The long shaft that works all three poles of an outdoor circuit breaker runs under the floor and needs an outer support on each side, so 600 a year. From the shaft's axis, the floor's underside is 165 mm up; the bearing's housing has a Ø69.96 pilot 5.5 mm long, a Ø100 flange and three M6 screws on Ø88, and faces the breaker's middle, while the floor's two M10 bolts sit 80 mm before and behind the axis and 39 mm nearer the middle than the housing's seat. With the breaker closed, the bearing, centred 7 mm inward of that seat, pulls down with 3.3 kN, and a guard is held by two M6 screws 90 mm up and 55 mm to either side, in a cabinet that can be damp.

The support has to reach 165 mm down and turn under the floor, which one bent plate does without a weld. It is 6 mm S235, laser-cut, with a 62 mm flange bent toward the breaker's middle.

The flange is the weak spot, since the load hangs 39 – 7 = 32 mm beside the bolts. It is therefore 210 mm wide: 3300 × 32/((210 – 22) × 6²/6) = 94 MPa across the bolt holes, against 235 at yield.

Below, the plate tapers and ends 10 mm under the housing's flange. Its Ø70 hole centres the housing and is bored after bending, so it lies true to the flange. The 6 mm thickness gives the M6 screws a thread as long as their diameter.

Three Ø6.6 holes hold the plate in the boring fixture, and the upper two then take the guard. The plate is symmetrical about the shaft, so the same piece serves left and right. Zinc plating protects it.

CAD program (OpenSCAD, mm):

```openscad
// Hanger.

$fn = 96;
eps = 0.1;

CLEAR_6 = 6.6;
CLEAR_10 = 11;
FLOOR_Z = 990;
CHANNEL_BOLT_X = 120;
JACK_Z = 825;
FRAME_X = 75;
FRAME_T = 6;
FRAME_R = 8;
FRAME_FLANGE = 62;
FRAME_BOLTS = [-80, 80];
HOUSING_PILOT = 70;
HOUSING_SCREWS = [for (a = [90, 210, 330]) 88 / 2 * [cos(a), sin(a)]];
HANGER_HOLES = [[-55, 90], [55, 90], [0, -47]];  // for the fixture; the upper two also take the guard

LOWER_X = 55;
LOWER_Y = -60;
LOWER_R = 25;

top = FLOOR_Z - JACK_Z;
half = FRAME_BOLTS[1] + 25;
shoulder = top - FRAME_T - FRAME_R;

function arc(c, r, from, to, steps = 24) =
    [for (k = [0 : steps]) let (a = from + (to - from) * k / steps) c + r * [cos(a), sin(a)]];

// The plate's outline, rounded at its lower corners only.
module plate_outline() {
    hull() {
        offset(r = LOWER_R) offset(delta = -LOWER_R)
            polygon([[half, shoulder], [-half, shoulder], [-LOWER_X, LOWER_Y], [LOWER_X, LOWER_Y]]);
        polygon([[half, shoulder], [-half, shoulder], [0, 0]]);
    }
}

// The section of the bent sheet, from the plate into the flange.
module folded() {
    bend = [shoulder, FRAME_T + FRAME_R];
    polygon(concat(
        [[shoulder - 10, 0]],
        arc(bend, FRAME_R + FRAME_T, -90, 0),
        [[top, FRAME_FLANGE], [top - FRAME_T, FRAME_FLANGE]],
        arc(bend, FRAME_R, 0, -90),
        [[shoulder - 10, FRAME_T]]
    ));
}

// Holes through the plate.
module drill(d, points) {
    for (p = points)
        translate([p[0], p[1], -eps])
            cylinder(d = d, h = FRAME_T + 2 * eps);
}

// A plate about the jack shaft, with a flange toward +z that bolts under the floor.
module hanging_plate() {
    difference() {
        union() {
            linear_extrude(FRAME_T) plate_outline();
            rotate([90, 0, 90])
                linear_extrude(2 * half, center = true) folded();
        }
        for (u = FRAME_BOLTS)
            translate([u, top + eps, CHANNEL_BOLT_X - FRAME_X])
                rotate([90, 0, 0])
                    cylinder(d = CLEAR_10, h = FRAME_T + 2 * eps);
        drill(HOUSING_PILOT, [[0, 0]]);
        drill(6, HOUSING_SCREWS);
    }
}

difference() {
    hanging_plate();
    drill(CLEAR_6, HANGER_HOLES);
}
```
